- Closes the low front of a gym robot's base, below the screen, and holds a depth camera that looks forward. Shoes will knock it.
- Datum: wheel axis for y (forward), floor for heights, middle for x, in mm.
- Steel flange: front face at y 222, with M4 threads at (±90, height 92). Shoulder screws, 7 mm shoulder 2.5 long and 11 mm head, go in from the front.
- Camera: body 76 x 22, centred at height 92. Its ears are 92 apart, 7.4 behind its face, and it looks out through a field 48 x 12.
- Side covers start at x ±237; the screen's rim lies above, at height 122.
- Drop sensors at x ±206 look forward and 45 degrees down from y 214, height 62. Keep their view free.
- 500 a year.

This is a shallow tub, open to the rear: 466 x 61 mm at the flange, narrowing to 398 x 50 mm at y 257.5. The sloping sides let shoes glance off and release from the mould. PC-ABS with walls of about 3 mm stands the knocks; the sloping sides are 2.5 mm thick at the flange and 3.8 mm at the front.

The lower edge is at 60 mm and rises toward the front. At the flange the drop sensors' view passes at about 55 mm, so it stays clear.

The screws sit at the bottom of two wells, whose 2.4 mm floors rest on the steel. The shoulder is 0.1 mm longer than the floor is thick, and the 7.8 mm hole leaves 0.4 mm all round. So the skirt is held but not clamped, and can grow. A 2.5 mm floor would have no play under the head, and would be clamped if moulded 0.1 mm too thick: 2.5 mm is therefore the floors' upper limit. The wells start at 12.5 mm for an 11 mm head and widen forward as draft.

The camera looks through a 56 x 16 mm slot. Two bosses end 11 mm behind the front face, where its ears are screwed on from behind.

The model, in CadQuery:

```python
"""Front skirt."""

import cadquery as cq

DEPTH = 515
WALL = 3  # of the mouldings
HIDDEN_SCREW = (11, 7, 2.5, 7.8)
WELL_D = HIDDEN_SCREW[0] + 1.5
WELL_FLOOR = HIDDEN_SCREW[2] - 0.1  # play under the head; never thicker than the shoulder is long
DEPTH_WINDOW = (56, 16)
DEPTH_EARS = 92
SKIRT_RIM = (222, 466, 60, 121)  # y, width, lower and upper edge
SKIRT_FACE = (398, 66, 116)
SKIRT_SCREW = (90, 92)
FRONT_CAMERA_Z = 92

SIDES = (-1, 1)


def outline(y, width, low, high, radius, inset=0):
    """A rounded rectangle across the part at that y, drawn in by inset all round."""
    return (
        cq.Sketch()
        .rect(width - 2 * inset, high - low - 2 * inset)
        .vertices()
        .fillet(radius - inset)
        .reset()
        .moved(cq.Location((0, (low + high) / 2, -y)))
    )


def taper(point, d0, d1, length):
    """A cone from a point along y: a boss or a well with its draft."""
    return cq.Workplane(obj=cq.Solid.makeCone(d0 / 2, d1 / 2, length, cq.Vector(*point), cq.Vector(0, 1, 0)))


DEPTH_BOSSES = [(side * DEPTH_EARS / 2, 0) for side in SIDES]
BOSS_H = 11


def skirt_body(sunk):
    rim = outline(*SKIRT_RIM, 8, 1.15 * sunk)
    face = outline(DEPTH / 2 - sunk, *SKIRT_FACE, 14, 0.8 * sunk)
    return cq.Workplane("XZ").placeSketch(rim, face).loft(ruled=True)


SKIRT_SCREWS = [(side * SKIRT_SCREW[0], SKIRT_SCREW[1]) for side in SIDES]
FRONT_CAMERA = cq.Plane(origin=(0, DEPTH / 2, FRONT_CAMERA_Z), xDir=(-1, 0, 0), normal=(0, 1, 0))


def skirt_wells(sunk):
    y = SKIRT_RIM[0] + WELL_FLOOR - sunk
    length = DEPTH / 2 - SKIRT_RIM[0] - 1.5
    return [taper((x, y, z), WELL_D + 2 * sunk, WELL_D + 2 + 2 * sunk, length) for x, z in SKIRT_SCREWS]


skirt = skirt_body(0).cut(skirt_body(WALL))
for well in skirt_wells(WELL_FLOOR):
    skirt = skirt.union(well)
for well in skirt_wells(0):
    skirt = skirt.cut(well)

skirt = skirt.cut(
    cq.Workplane("XZ", origin=(0, SKIRT_RIM[0] + WELL_FLOOR, 0))
    .pushPoints(SKIRT_SCREWS)
    .circle(HIDDEN_SCREW[3] / 2)
    .extrude(4)
)

for x, y in DEPTH_BOSSES:
    skirt = skirt.union(taper((x, DEPTH / 2 - BOSS_H, FRONT_CAMERA_Z + y), 6, 6.4, BOSS_H - 2))
skirt = skirt.cut(
    cq.Workplane(FRONT_CAMERA)
    .workplane(offset=-BOSS_H)
    .pushPoints(DEPTH_BOSSES)
    .circle(1.15)
    .extrude(BOSS_H - WALL)
)

skirt = skirt.cut(cq.Workplane(FRONT_CAMERA).slot2D(*DEPTH_WINDOW).extrude(-5))

result = skirt
```
